Two of these per robot, 400 a year, join a 15 kg portrait screen to two posts. I want one design for the upper and the lower position. Datum: the middle of a row of screen screws, seen from behind, u right, v up.

The screen's flat back takes M6 screws at u = ±200. The posts' front faces are 55 mm behind it, centred at u = 219 and -181, with M8 bolts coming through from behind at v = -38. At v = -62 the upper pair of posts' points has headed pins with 10 mm necks, 2.5 mm long, to hang the screen on while it is bolted. An electronics cover limits you to 24 mm above the row and 84 mm below.

The upper one also carries an aerial with an M12 barrel, in free air, and passes a USB plug; the lower one a 19 mm push button, within thumb's reach of the right-hand post. Visitors push with 60 N.

Screen and posts offer two parallel faces 55 mm apart, so a Z section fits: a flange on the screen, a level web, and a flange down the posts. It is 2 mm DC01, 460 mm long, laser cut, bent twice and powder coated black. It reaches 15 mm above the row and 75 mm below.

Each of the four screen screws carries about 37 N. Over the 55 mm web that is 2 N m; if 60 mm of web width takes it, the stress is about 50 MPa. A visitor's push runs along the web, where the sheet is stiff.

M8 weld nuts on the post flange let one person bolt up from behind. Notches 10.6 mm wide, with flared mouths, drop over the pins; the sheet fits their 2.5 mm necks.

Every rail has all the holes: 25 mm in the web for the USB plug's grommet, 12.3 mm for the aerial 32 mm behind the screen, and 19.2 mm for the button, 44 mm from the post's middle.

CAD program (CadQuery, mm):

```python
"""Cross rail. A Z section from the screen's back to the posts, with the holes of both rails; the origin lies on a row of VESA screws."""

import cadquery as cq

SEAM = 0.3
POWER_BARREL = 19
BRACKET_T = 2
GROMMET = (25, 19, 31)
GROMMET_HOLE = GROMMET[0]
POST_X = (-190, 210)
POST_Y = 104.5
POST_D = 25
HANGER_NECK = 10
SCREEN_X = 29
SCREEN_BACK = 37
VESA = [(u, v) for v in (-200, 200) for u in (-200, 200)]  # VESA 400 x 400, M6
CROSS_L, CROSS_UP, CROSS_WEB, CROSS_DOWN, CROSS_BOLT, CROSS_HANGER, CROSS_LEAD = 460, 15, -19, -75, -38, -62, (-145, 25)
AERIAL_AT = (150, 32)
AERIAL_BARREL = 12
RELEASE_AT = (175, -48)
CROSS_D = POST_Y - POST_D / 2 - SCREEN_BACK
POSTS_U = [SCREEN_X - x for x in POST_X]
CLEAR = {3: 3.4, 4: 4.5, 5: 5.5, 6: 6.6, 8: 9}  # clearance holes
WELD_NUT_HOLE = 10.5
THROUGH = 2000


def holes(points, d, plane="XY"):
    """Cutters for holes square to a plane, right through."""
    return cq.Workplane(plane).pushPoints(points).circle(d / 2).extrude(THROUGH / 2, both=True)


SIDE = "XZ"  # parallel to the web: x is u, z the distance behind the screen's back

# Z section of bent sheet, with an inside radius of its thickness
t = BRACKET_T
rail = (
    cq.Workplane("YZ", origin=(sum(POSTS_U) / 2, 0, 0))
    .moveTo(CROSS_UP, 0)
    .lineTo(CROSS_WEB + 2 * t, 0)
    .tangentArcPoint((-2 * t, 2 * t))
    .lineTo(CROSS_WEB, CROSS_D - 2 * t)
    .tangentArcPoint((-t, t))
    .lineTo(CROSS_DOWN, CROSS_D - t)
    .lineTo(CROSS_DOWN, CROSS_D)
    .lineTo(CROSS_WEB - t, CROSS_D)
    .tangentArcPoint((2 * t, -2 * t))
    .lineTo(CROSS_WEB + t, 2 * t)
    .tangentArcPoint((t, -t))
    .lineTo(CROSS_UP, t)
    .close()
    .extrude(CROSS_L / 2, both=True)
)

rail = rail.cut(holes([(u, 0) for u, _ in VESA[:2]], CLEAR[6]))
rail = rail.cut(holes([(u, CROSS_BOLT) for u in POSTS_U], WELD_NUT_HOLE))

# notches that drop over the hanger pins, with a flared mouth
mouths = cq.Workplane("XY").pushPoints([(u, CROSS_DOWN) for u in POSTS_U])
neck = HANGER_NECK + 2 * SEAM
rail = rail.cut(mouths.slot2D(2 * (CROSS_HANGER - CROSS_DOWN) + neck, neck, 90).extrude(CROSS_D))
rail = rail.cut(mouths.polygon(4, 2 * HANGER_NECK).extrude(CROSS_D))

rail = rail.cut(holes([CROSS_LEAD], GROMMET_HOLE, SIDE))
rail = rail.cut(holes([AERIAL_AT], AERIAL_BARREL + SEAM, SIDE))
rail = rail.cut(holes([RELEASE_AT], POWER_BARREL + 0.2))

result = rail
```
